Carry and insulate a relay coil: 8,800 turns, 0.058 mm over the enamel, filling 0.71 of the winding space. Origin: the core's axis, on the yoke's upper face; the base lies towards -x.

The core's shank is 6.5 mm across; its 8 mm head begins at z = 11.8 and must not be held off. The yoke below is 1.6 mm thick. From x = -8.8 to -5.9 it is 14 mm wide, and the coil must not turn on it. Its upward bend starts at x = 8.4 with a 0.8 mm radius.

Two knurled 0.8 mm pins, along x at y = ±10.65 and z = 0.25, must be held firmly and point to the base. The winding's ends, twisted to 0.15 mm, have to reach them unharmed. The cover's walls are at y = ±13.9, and a 1.9 mm wire hangs inside each.

Expect 124 °C. Flame retardant; 500,000 a year.

At 124 °C plain nylon is out, so this is flame-retardant PA6 with 30% glass, injection moulded. The tube is 8.3 mm outside and 6.7 mm inside, a 0.8 mm wall.

The turns need 8,800 x 0.00264 / 0.71 = 32.7 mm². Between the flanges there are 9.5 mm, so a 15.2 mm winding gives 9.5 x 3.45 = 32.8 mm².

Height above the yoke is 11.6 mm, 0.2 mm short of the core's head; with the keys below, the part measures 12.8 mm. Six crush ribs in the bore grip the shank instead.

The flanges measure 17.4 x 23.4 mm; the width reaches the pins and still clears the wires. Tight 0.79 mm sockets, in the lower flange and keys, hold the pins. Channels 0.4 mm deep sink the winding's ends under the turns and lead to slots with rounded mouths, which spare the enamel.

Two keys, 1.2 mm deep, stand astride the yoke with 0.05 mm play a side. The underside is relieved at the yoke's bend.

The model, in CadQuery:

```python
"""Bobbin."""

from math import radians, tan
import cadquery as cq

BLADE_T = 0.5
PITCH = 10
DRAFT = 0.5
YOKE_T = 1.6
YOKE_R = 0.8
PIVOT_X = 28
HEEL_X = PIVOT_X - YOKE_T - YOKE_R
TOE_W = 14
CORE_X = 17.2
CORE_D = 6.5
CORE_PRESS = 0.05
BOBBIN_H, FLANGE_L, FLANGE_W, LOW_FLANGE_T, TOP_FLANGE_T, TUBE_D, BORE_D = 11.6, 17.4, 23.4, 1.3, 0.8, 8.3, 6.7
FRONT = -FLANGE_L / 2
KEY_L, KEY_H, KEY_PLAY = 2.3, 1.2, 0.05
CRUSH_W, CRUSH_L = 0.8, 5
CHANNEL_X, CHANNEL_W, CHANNEL_DEPTH = -TUBE_D / 2, 0.8, 0.4
CHANNEL_Z = LOW_FLANGE_T - CHANNEL_DEPTH
EXIT_Y, EXIT_W, EXIT_L, EXIT_R = 9, 1, 3.6, 0.5  # slots that lead from the channels to the pins
PIN_D = 0.8
PIN_GRIP = 1.8
PIN_HOLE = 0.79
PIN_Z = 0.25
PIN_Y = PITCH + (BLADE_T + PIN_D) / 2
WINDING_D = 15.2
WINDING_H = BOBBIN_H - LOW_FLANGE_T - TOP_FLANGE_T


def lead_exits():
    """The room of the two slots in the low flange's front edge; their mouths are rounded, to spare the enamel."""
    slot = (
        cq.Workplane("XY")
        .moveTo(0, EXIT_W / 2 + EXIT_R)
        .radiusArc((EXIT_R, EXIT_W / 2), -EXIT_R)
        .lineTo(EXIT_L, EXIT_W / 2)
        .lineTo(EXIT_L, -EXIT_W / 2)
        .lineTo(EXIT_R, -EXIT_W / 2)
        .radiusArc((0, -EXIT_W / 2 - EXIT_R), -EXIT_R)
        .close()
        .extrude(CHANNEL_DEPTH)
    )
    return slot.translate((FRONT, -EXIT_Y, CHANNEL_Z)).union(slot.translate((FRONT, EXIT_Y, CHANNEL_Z)))


reach = FLANGE_W / 2
opening = WINDING_H / 2 + reach * tan(radians(DRAFT))
key_w = reach - TOE_W / 2 - KEY_PLAY

low_flange = cq.Workplane("XY").rect(FLANGE_L, FLANGE_W).extrude(LOW_FLANGE_T).edges("|Z and >X").fillet(3)
top_flange = (
    cq.Workplane("XY", origin=(0, 0, BOBBIN_H - TOP_FLANGE_T))
    .rect(FLANGE_L, FLANGE_W)
    .extrude(TOP_FLANGE_T)
    .edges("|Z and >X")
    .fillet(3)
    .edges("|Z and <X")
    .fillet(2)
)

# draft inside the flanges
winding_room = (
    cq.Workplane("YZ", origin=(0, 0, LOW_FLANGE_T + WINDING_H / 2))
    .polyline([
        (-reach, opening), (0, WINDING_H / 2), (reach, opening),
        (reach, -opening), (0, -WINDING_H / 2), (-reach, -opening),
    ])
    .close()
    .extrude(reach, both=True)
)

# clears the yoke's bend
bend_room = (
    cq.Workplane("XZ")
    .polyline([(HEEL_X - CORE_X, 0), (-FRONT, 0), (-FRONT, 0.2)])
    .close()
    .extrude(reach, both=True)
)

# the winding's ends lie sunk in channels, under the turns
channels = (
    cq.Workplane("XY", origin=(0, 0, CHANNEL_Z))
    .polyline([
        (CHANNEL_X - CHANNEL_W / 2, 0), (CHANNEL_X - CHANNEL_W / 2, -WINDING_D / 2), (FRONT + KEY_L, -EXIT_Y),
        (FRONT + KEY_L, -reach), (CHANNEL_X + CHANNEL_W, -reach), (CHANNEL_X + CHANNEL_W / 2, 0),
    ])
    .close()
    .extrude(CHANNEL_DEPTH)
    .mirror("XZ", union=True)
)

# keys astride the yoke's toe keep it from turning
keys = (
    cq.Workplane("XY", origin=(FRONT + KEY_L / 2, 0, 0))
    .rarray(1, FLANGE_W - key_w, 1, 2)
    .rect(KEY_L, key_w)
    .extrude(-KEY_H)
)

# sockets for the pins
sockets = (
    cq.Workplane("YZ", origin=(FRONT, 0, 0))
    .pushPoints([(-PIN_Y, PIN_Z), (PIN_Y, PIN_Z)])
    .circle(PIN_HOLE / 2)
    .extrude(PIN_GRIP)
)

tube = cq.Workplane("XY").circle(TUBE_D / 2).extrude(BOBBIN_H)
bore = cq.Workplane("XY").circle(BORE_D / 2).extrude(BOBBIN_H)

# crush ribs grip the core, whose head stays clear of the flange
ribs = (
    cq.Workplane("XY")
    .polarArray(CORE_D / 2, 30, 360, 6)
    .rect(CRUSH_W, CRUSH_W)
    .extrude(CRUSH_L)
    .cut(cq.Workplane("XY").circle((CORE_D - CORE_PRESS) / 2).extrude(CRUSH_L))
)

result = (
    low_flange.union(top_flange)
    .cut(winding_room)
    .cut(bend_room)
    .cut(channels)
    .cut(lead_exits())
    .union(keys)
    .cut(sockets)
    .union(tube)
    .cut(bore)
    .union(ribs)
)
```
